Design the supply-side winding for one leg of a 30 kVA dry-type transformer whose core gives 3 V a turn. It goes on an insulating barrier 96.6 mm wide and 208.6 mm deep outside, between supports 204 mm apart in height, and may reach 69 mm sideways from the leg's centre; a round lead meets its start at the bottom of the front, and seven tap tabs for 504 to 432 V, with feet 20 mm wide and 3 mm thick that end 11 mm below the tapped turn, stand on its front in two columns 17.5 mm either side of the centre. It carries 20.8 A at 480 V, 23.1 A at 432 V and about 500 A for 2 s in a fault, in 40 °C air without a fan; a spanner may put 50 N on a tab's bolt, 22 mm out from the back of the foot, and we need 6,000 windings a year.

The highest tap sets the turns: 504/3 = 168, in four layers of 42. An even number of layers starts and finishes at the bottom, and the last layer runs down the outside. Its final turns can therefore be tapped from the front, every fourth turn for 12 V.

Aramid-wrapped aluminium of 3.8 x 3.55 mm carries 20.8/13.5 = 1.5 A/mm². The layers stand 9.9 mm apart at front and rear, for paper and a 9.5 mm air duct. At the sides they are only 0.4 mm apart: the winding reaches 65.5 mm there, and the 3.5 mm left would not hold even one duct. The conductor crosses the front ducts at top, bottom and top.

Each tapped turn rises out of the outer layer over its tab's foot. The next two turns below rise too and bind the foot down; at the lowest tap no turns remain to do so, and a separate band of glass tape, held under the last turn, must bind the foot instead. A 50 N push on a tab is estimated to pull each binding turn with 41 N, which is still to be tested.

CAD program (CadQuery, mm):

```python
"""Primary winding. The turns of the outer layer show; each tapped turn and the next two (the lowest tap has none) are raised out of it, over the foot of a tab."""

from math import radians, tan
import cadquery as cq

LEG_W = 60
STACK = 130
WINDOW_H = 220
CORE_Z = 200  # underside of the lower yoke
TUBE_PLAY, TUBE_T, TUBE_R = 1, 1.5, 3
WEDGE_T = 3
BLOCK_T = 8
MARGIN, FILLER_L = 16, 130  # from each end of the windings to the blocks and wedges, and the length of the strips that fill it
PRIMARY_FILLERS = (17, 19, 0.3)
SECONDARY_T = 7.2
PRIMARY_T, PRIMARY_TURN = 4, 4
PAPER_T, BARRIER_T = 0.4, 1
TURN_SEAM = (2, 0.25)  # width and depth of the seam between two turns of the outer layer
DUCT = 9.5  # air duct between two layers, at the front and at the back
CROSSOVER_RUN = 28
WRAPS = (  # after each duct: corner radius, paper, layer
    (9, PAPER_T, SECONDARY_T),
    (13, BARRIER_T, PRIMARY_T),
    (16, PAPER_T, PRIMARY_T),
    (19, PAPER_T, PRIMARY_T),
    (21, PAPER_T, PRIMARY_T),
)
TAP_COUNT = 7
TAP_TURNS = 4
TAP_X, TAP_RAMP = 17.5, 60  # two columns; the angle at which a tapped turn rises out of its layer
TAB_W = 20
TAB_T = 3
BINDING_TURNS, TAP_TAPE_T = 2, 0.3  # with the tapped turn they tie a foot down: 50 N at its bolt pulls on each with 41 N
TAP_PAD_T = 1
BOTH = (-1, 1)
LOW, HIGH = 0, 1
CORE_H = WINDOW_H + 2 * LEG_W
CORE_MID = CORE_Z + CORE_H / 2
COIL_H = WINDOW_H - 2 * BLOCK_T
WINDING_H = COIL_H - 2 * MARGIN
WINDING_Z = CORE_MID - WINDING_H / 2


def grown(outline, by):
    """An outline of the coil (half width, half depth, corner radius), further out all round."""
    return tuple(size + by for size in outline)


def coil_build():
    """From the leg outward: inner outline and thickness of each layer."""
    tube = (LEG_W / 2 + TUBE_PLAY, STACK / 2 + WEDGE_T, TUBE_R)
    layers = [(grown(tube, TUBE_T), SECONDARY_T)]
    for corner, paper, layer in WRAPS:
        half_width, half_depth, _ = grown(*layers[-1])
        layers.append((grown((half_width, half_depth + DUCT, corner), paper), layer))
    return layers


LAYERS = coil_build()
PRIMARY_ENDS = [(k, end) for end in BOTH for k in range(2, len(LAYERS))]  # layer, and bottom or top
COIL_SIDE, COIL_FRONT, COIL_CORNER = grown(*LAYERS[-1])
LAYER_XS = [outline[0] + thick / 2 for outline, thick in LAYERS]
TAPS = [(BOTH[k % 2] * TAP_X, WINDING_Z + k * TAP_TURNS * PRIMARY_TURN) for k in range(TAP_COUNT)]


def raised_turn_line(tape):
    """In plan: out of the outer layer, over a tap's pad, its foot and so much tape on that, and back into the layer."""
    slope, layer, rise = radians(TAP_RAMP), PRIMARY_T / 2 - COIL_FRONT, PRIMARY_T + TAP_PAD_T + TAP_TAPE_T + TAB_T + tape
    bend = 1.5 * PRIMARY_T * tan(slope / 2)
    crown = TAB_W / 2 + bend
    root = crown + rise / tan(slope)
    half = [(crown, layer - rise), (root, layer), (root + bend + TAP_PAD_T / 2, layer)]
    return [(-x, y) for x, y in half[::-1]] + half


def coil_ring(outline, thick):
    outer, inner = (
        cq.Workplane()
        .placeSketch(cq.Sketch().rect(2 * half_width, 2 * half_depth).vertices().fillet(corner))
        .extrude(WINDING_H / 2, both=True)
        for half_width, half_depth, corner in (grown(outline, thick), outline)
    )
    return outer.cut(inner)


def end_filler(sizes, which, thick):
    """Its slanted face lies along the end turn of a layer. Origin: the middle of the level face."""
    height, rise = sizes[which], -BOTH[which] * FILLER_L / 2 * tan(radians(sizes[-1]))
    return (
        cq.Workplane("YZ")
        .polyline([(-FILLER_L / 2, 0), (FILLER_L / 2, 0), (FILLER_L / 2, height + rise), (-FILLER_L / 2, height - rise)])
        .close()
        .extrude(thick / 2, both=True)
    )


def filler_seats(ends, which):
    """Each layer begins and ends at the front: its helix leaves a quarter of a turn's height free on one side, and three quarters on the other."""
    return [
        cq.Location(
            cq.Vector(BOTH[which] * end * (-1) ** k * LAYER_XS[k], 0, end * COIL_H / 2),
            cq.Vector(0, 1, 0),
            180 * (end > 0),
        )
        for k, end in ends
    ]


def winding(layers, ends, filler_sizes):
    """One conductor, wound up the first layer and down the next in whole turns; it crosses the front ducts at the top and the bottom in turn."""
    coil = coil_ring(*layers[0])
    for layer in layers[1:]:
        coil = coil.union(coil_ring(*layer))
    for k, (((_, inner, _), thick), ((_, outer, _), _)) in enumerate(zip(layers, layers[1:])):
        end, run = (-1) ** k, CROSSOVER_RUN / 2
        crossover = (
            cq.Workplane(origin=(0, 0, end * (WINDING_H - thick) / 2))
            .polyline([(-run, -inner), (-run, -inner - thick), (run, -outer - thick), (run, -outer)])
            .close()
            .extrude(thick / 2, both=True)
        )
        coil = coil.union(crossover)
    for which in (LOW, HIGH):
        filler = end_filler(filler_sizes, which, layers[0][1]).val()
        for seat in filler_seats(ends, which):
            coil = coil.cut(cq.Workplane(obj=filler.moved(seat)))
    return coil


def raised_turn(tape):
    """Its outer edges are broken by half a seam each. Origin: at its lower edge."""
    (wide, deep), line, half = TURN_SEAM, raised_turn_line(tape), PRIMARY_T / 2
    path = cq.Wire.makePolygon([cq.Vector(x, y, 0) for x, y in line]).fillet(1.5 * PRIMARY_T)
    return (
        cq.Workplane(cq.Plane(origin=(*line[0], 0), xDir=(0, 1, 0), normal=(1, 0, 0)))
        .polyline([
            (half, 0),
            (half, PRIMARY_TURN),
            (deep - half, PRIMARY_TURN),
            (-half, PRIMARY_TURN - wide / 2),
            (-half, wide / 2),
            (deep - half, 0),
        ])
        .close()
        .sweep(path)
    )


wide, deep = TURN_SEAM
tapped = [(x, 0, z - CORE_MID) for x, z in TAPS]
binding = [(x, 0, z - (n + 1) * PRIMARY_TURN) for x, _, z in tapped[1:] for n in range(BINDING_TURNS)]

# half of the way round the outer layer, from the middle of one side to the other
outside = cq.Wire.makePolygon([
    cq.Vector(COIL_SIDE, 0, 0),
    cq.Vector(COIL_SIDE, COIL_FRONT, 0),
    cq.Vector(-COIL_SIDE, COIL_FRONT, 0),
    cq.Vector(-COIL_SIDE, 0, 0),
]).fillet(COIL_CORNER)
seam = (
    cq.Workplane("XZ")
    .polyline([(COIL_SIDE - deep, 0), (COIL_SIDE + deep, -wide), (COIL_SIDE + deep, wide)])
    .close()
    .sweep(outside)
    .mirror("XZ", union=True)
)
seams = (
    cq.Workplane()
    .pushPoints([(0, 0, z - WINDING_H / 2) for z in range(PRIMARY_TURN, int(WINDING_H), PRIMARY_TURN)])
    .eachpoint(lambda place: seam.val().moved(place))
)

coil = winding(LAYERS[2:], PRIMARY_ENDS, PRIMARY_FILLERS).cut(seams)
for places, tape in ((tapped, 0), (binding, TAP_TAPE_T)):
    (reach, layer), turn = raised_turn_line(tape)[-1], raised_turn(tape)
    gaps = (
        cq.Workplane()
        .pushPoints(places)
        .box(2 * reach, 2 * PRIMARY_T, PRIMARY_TURN, centered=(True, True, False))
        .translate((0, layer, 0))
    )
    turns = cq.Workplane().pushPoints(places).eachpoint(lambda place: turn.val().moved(place))
    coil = coil.cut(gaps).union(turns)

result = coil
```
